This cap closes the front of a buoyancy tube on an underwater vehicle and is the first thing to meet a wall. The PVC tube is 63 mm outside and 53.6 mm in the bore, with a 0.5 mm chamfer at its mouth, and the cap is bonded in for good. It sees 0.69 MPa in silty fresh water, 1.05 MPa in the proof test, should add buoyancy, and may stand up to 40 mm ahead of the tube's end; 200 are needed a year.

A half ball takes outside pressure mostly in compression and slides off an edge. With 3.5 mm of wall it sees 0.69 × 31.5 / (2 × 3.5) = 3.1 MPa, where a flat disc as thick would bend at about 50 MPa. It is turned from PVC bar, so the same solvent cement suits cap and tube, and 200 a year don't pay for a mould.

The spigot is 53.5 mm across and 12 mm long, which gives 0.1 mm for cement and some 2000 mm² of bond. Pressure pushes the shoulder against the tube's end, so the bond mainly seals.

The inside is hollow for lift: a 49.5 mm bore leaves a 2 mm spigot wall, then a 28 mm radius vault follows the ball and ends in a flat 21 mm across, so the tool needn't form a full dome inside. A 1 mm straight skirt meets the tube flush.

CAD program (CadQuery, mm):

```python
"""Nose cap."""

from math import acos, asin, cos, sin, radians
import cadquery as cq

BOND = 0.1  # off a bonded spigot's diameter
LEAD_IN = 0.5
FLOAT_D = 63
FLOAT_WALL = 4.7
FLOAT_R, FLOAT_BORE = FLOAT_D / 2, FLOAT_D - 2 * FLOAT_WALL
FLOAT_SPIGOT, FLOAT_CAVITY = 12, 49.5
NOSE_SKIRT, NOSE_CAVITY_R, NOSE_CAVITY_Z = 1, 28, 27  # cavity

spigot, cavity = (FLOAT_BORE - BOND) / 2, FLOAT_CAVITY / 2
start, end = acos(cavity / NOSE_CAVITY_R), asin((NOSE_CAVITY_Z - NOSE_SKIRT) / NOSE_CAVITY_R)


def arc_point(radius, angle):
    return radius * cos(angle), NOSE_SKIRT + radius * sin(angle)


cap = (
    cq.Workplane("XZ")
    .moveTo(FLOAT_R, 0)
    .lineTo(spigot, 0)
    .lineTo(spigot, LEAD_IN - FLOAT_SPIGOT)
    .lineTo(spigot - LEAD_IN, -FLOAT_SPIGOT)
    .lineTo(cavity, -FLOAT_SPIGOT)
    .lineTo(*arc_point(NOSE_CAVITY_R, start))
    .threePointArc(arc_point(NOSE_CAVITY_R, (start + end) / 2), arc_point(NOSE_CAVITY_R, end))
    .lineTo(0, NOSE_CAVITY_Z)
    .lineTo(0, NOSE_SKIRT + FLOAT_R)
    .threePointArc(arc_point(FLOAT_R, radians(45)), (FLOAT_R, NOSE_SKIRT))
    .close()
    .revolve(360, (0, 0, 0), (0, 1, 0))
)

result = cap
```
